- Joins a right-angle gearbox to the machine and carries the output shaft's main bearing and seal. 400 a year.
- Datum: the machine's mounting face; plus points toward the shaft tip.
- Machine: bore Ø130, more than 12 deep; four M10 on Ø165, at 45° to 315° in 90° steps. Outline within 160 square.
- Gear housing: bore Ø100, 16.5 deep. Its Ø144 rim, with a 0.5 shim, ends at −12. Six Ø6.6 screw holes on Ø126 at 67.5° to 292.5° in 45° steps; a radial slot for a Ø5 dowel at 0°.
- Taper bearing cup Ø68 × 14.5, back at +1; must come out for service.
- Seal 38 × 52 × 7, outer face at +12. The shaft is Ø40 up to +2.5, then Ø38.
- Peak loads: 165 N m, 5 kN radial and 4.5 kN thrust toward the tip at the bearing.
- Oil inside to 90 °C and 0.3 bar; coolant spray outside.

The flange must centre bearing, housing and machine on one axis and keep the cup tight at 90 °C. Cast iron expands like the bearing steel, and sand casting suits 400 a year.

The plate is 145 square and 12 thick, which leaves at least 4.5 mm outside the M10 heads. The front spigot is Ø129.95 and the rear one Ø99.95, with an O-ring groove. Both are turned, as is the cup seat, 0.03 under Ø68.

A drafted recess, 8 deep, takes metal out between seal hub and spigot. It leaves 3 mm over the cup's shoulder. The thrust shears that ring with 4500 / (π × 68 × 3) = 7 MPa. A Ø62 step, 2 deep, lets a puller reach behind the cup.

Six M6 threads and the dowel hole open to the rear, so no screw head lies on the machine's face.

CAD program (build123d, mm):

```python
"""Output flange. The spigot is masked and stays bright.

z counts from the crossing of the gearbox's axes, toward the shaft tip; the machine's mounting face lies at z = 85.
"""

import math
from collections import namedtuple
from build123d import *

PLAY = 0.05  # off a spigot, f7
CUP = 0.03  # off a bore round a taper bearing's cup, N7
POCKET_DRAFT = 2
CAST_FILLET = 3
EDGE = 0.5
GLAND = 2.8
GLAND_DEPTH = 1.6
PITCH = {2.5: 0.45, 3: 0.5, 4: 0.7, 5: 0.8, 6: 1, 8: 1.25, 10: 1.5, 12: 1.75}
TAP_DRILL = {3: 2.5, 4: 3.3, 5: 4.2, 6: 5, 8: 6.8, 10: 8.5, 12: 10.2}
CLEAR = {2.5: 2.9, 3: 3.4, 4: 4.5, 5: 5.5, 6: 6.6, 8: 9, 10: 11}
POINT = 140  # drill point, degrees
Taper = namedtuple("Taper", "bore outside total cone cup corner roller rollers angle lean apex reach")
TAPER_32008 = Taper(40, 68, 19, 19, 14.5, 1, 6.6, 22, 13.86, 12.36, -114.3, 126.2)
SEAL_WIDE = 7  # DIN 3760
OUTPUT_SEAL = (38, 52)
SHIM = 0.5
MOUNT_CIRCLE, MOUNT_SCREW = 165, 10  # IEC 60072 F165 hole pattern, to the machine
GEAR_DOWEL = (5, 12)
GEAR_DOWEL_IN = 6
RIM_FACE = 72.5
REGISTER = 100
REGISTER_FROM = 56
RIM_SCREW = 6
RIM_SCREW_AT = 63
RIM_THREAD = 9.5
RIM_SCREW_ANGLES = [22.5 + 45 * k for k in range(1, 7)]  # none at 22.5 and 337.5, where the gear housing's input branch is in the way
OUT_FLANGE, OUT_CORNERS, OUT_FACE, OUT_SPIGOT, OUT_SPIGOT_END = 145, 192, 85, 130, 97  # spigot Ø130 f7, IEC 60072 F165
OUT_BACK = RIM_FACE + SHIM
OUT_RECESS, OUT_CUP_AT = (68, 116, 89), 86
OUT_FLANGE_FACE = [(OUT_SPIGOT - 1.6, OUT_SPIGOT_END, EDGE), (OUT_SPIGOT - PLAY, OUT_SPIGOT_END - 3), (OUT_SPIGOT - PLAY, OUT_FACE)]
OUT_FLANGE_BACK = [(REGISTER - PLAY, REGISTER_FROM + 2, 1), (REGISTER - PLAY, OUT_BACK)]
OUT_FLANGE_BORE = [(72, REGISTER_FROM + 2, 0.5), (72, OUT_CUP_AT - 18), (TAPER_32008.outside - CUP, OUT_CUP_AT - 16), (TAPER_32008.outside - CUP, OUT_CUP_AT), (62, OUT_CUP_AT),
                   (62, OUT_CUP_AT + 2), (46, OUT_CUP_AT + 2), (46, OUT_SPIGOT_END - SEAL_WIDE)]
OUT_FLANGE_MOUTH = [(OUTPUT_SEAL[1], OUT_SPIGOT_END, 0.7), (OUTPUT_SEAL[1], OUT_SPIGOT_END - SEAL_WIDE)]
OUT_GLAND = (REGISTER - 2 * GLAND_DEPTH, RIM_FACE - 6 - GLAND, RIM_FACE - 6)


def tan(degrees):
    return math.tan(math.radians(degrees))


def polar(radius, degrees):
    return radius * math.cos(math.radians(degrees)), radius * math.sin(math.radians(degrees))


def circle_of(radius, count, start=0):
    return [polar(radius, start + 360 * k / count) for k in range(count)]


def on(z, points, down=False):
    """Places on a face at z; down for a face that looks toward -z."""
    return [Location((x, y, z), (180 * down, 0, 0)) for x, y in points]


def contour(rows):
    """The (radius, z) corners of a closed lathe contour, with its chamfers."""
    points, corners = [Vector(row[0] / 2, row[1]) for row in rows], []
    for k, row in enumerate(rows):
        ways = [points[k - 1], points[(k + 1) % len(rows)]]
        corners += [points[k] + (way - points[k]).normalized() * row[2] for way in ways] if len(row) > 2 else [points[k]]
    return [(p.X, p.Y) for p in corners]


def section(*rows):
    """A lathe contour as the sketch for a revolve about z."""
    return Face(Wire.make_polygon([(r, 0, z) for r, z in contour(rows)]))


def solid(*rows):
    """The same, closed along the axis."""
    return section((0, rows[0][1]), *rows, (0, rows[-1][1]))


def bore(*rows):
    """The sketch that is cut away for a bore; a chamfer at either end opens it outward."""
    mouth = lambda row, inner: [(row[0] + 2 * row[2], row[1]), (row[0], row[1] + math.copysign(row[2], inner[1] - row[1]))] if len(row) > 2 else [row]
    return solid(*mouth(rows[0], rows[1]), *rows[1:-1], *mouth(rows[-1], rows[-2])[::-1])


def groove(size, inside=False):
    d, z0, z1 = size
    far = d - 8 if inside else d + 8
    return section((d, z0), (far, z0), (far, z1), (d, z1))


def drilled(d, depth):
    return (d, -depth), (0, -depth - d / 2 / tan(POINT / 2))


def drill_depth(size, depth):
    return depth + 1.6 * PITCH[size]


def tapped(size, depth):
    """A blind tapped hole from z = 0 down."""
    return Solid.revolve(section((0, 0), (size, 0), (size, -depth), (TAP_DRILL[size], -depth), *drilled(TAP_DRILL[size], drill_depth(size, depth))), 360, Axis.Z)


def reamed(d, depth):
    """A blind dowel hole that takes a pin to that depth, with room below it for the reamer."""
    return Solid.revolve(section((0, 0), (d, 0), (d, -depth - 0.3), (d - 0.2, -depth - 0.3), *drilled(d - 0.2, depth + 1)), 360, Axis.Z)


def clipped_square(side, corners):
    with BuildSketch(mode=Mode.PRIVATE) as outline:
        Rectangle(side, side)
        Circle(corners / 2, mode=Mode.INTERSECT)
    return outline.face()


MOUNT_HOLES = circle_of(MOUNT_CIRCLE / 2, 4, 45)
RIM_SCREWS = [polar(RIM_SCREW_AT, angle) for angle in RIM_SCREW_ANGLES]
RIM_DOWEL_AT = polar(RIM_SCREW_AT, 0)


def flange_outline():
    with BuildSketch(mode=Mode.PRIVATE) as outline:
        add(clipped_square(OUT_FLANGE, OUT_CORNERS))
        fillet(outline.vertices(), 6)
    return outline.face()


def recess_mouth(top):
    """The inner and outer diameter of the output flange's drafted recess at top."""
    inner, outer, floor = OUT_RECESS
    lean = 2 * (top - floor) * tan(2 * POCKET_DRAFT)
    return inner - lean, outer + lean


def flange_recess(top):
    """The cast recess between the output flange's hub and spigot, up to top."""
    inner, outer, floor = OUT_RECESS
    with BuildPart(mode=Mode.PRIVATE) as recess:
        revolve(section((inner, floor), (outer, floor), *[(d, top) for d in recess_mouth(top)[::-1]]))
        fillet(recess.edges().group_by(Axis.Z)[0], CAST_FILLET)
    return recess.part


with BuildPart() as flange:
    extrude(flange_outline().moved(Pos(0, 0, OUT_FACE)), OUT_FACE - OUT_BACK, dir=(0, 0, -1), taper=POCKET_DRAFT)
    with Locations(on(OUT_FACE, MOUNT_HOLES)):
        Hole(CLEAR[MOUNT_SCREW] / 2)
    chamfer(flange.faces().filter_by(Plane.XY).edges(), EDGE)
    revolve(solid(*OUT_FLANGE_FACE))
    revolve(solid(*OUT_FLANGE_BACK))
    add(flange_recess(OUT_SPIGOT_END + 1), mode=Mode.SUBTRACT)
    (inner, outer), top = recess_mouth(OUT_SPIGOT_END), OUT_SPIGOT_END
    revolve(section((inner - 2 * EDGE, top), (inner + 2 * EDGE, top - 2 * EDGE), (outer - 2 * EDGE, top - 2 * EDGE), (outer + 2 * EDGE, top)), mode=Mode.SUBTRACT)  # its two chamfers
    revolve(bore(*OUT_FLANGE_BORE, *OUT_FLANGE_MOUTH[::-1]), mode=Mode.SUBTRACT)
    revolve(groove(OUT_GLAND), mode=Mode.SUBTRACT)
    with Locations(on(OUT_BACK, RIM_SCREWS, True)):
        add(tapped(RIM_SCREW, RIM_THREAD), mode=Mode.SUBTRACT)
    with Locations(on(OUT_BACK, [RIM_DOWEL_AT], True)):
        add(reamed(GEAR_DOWEL[0], GEAR_DOWEL_IN), mode=Mode.SUBTRACT)

result = flange.part
```
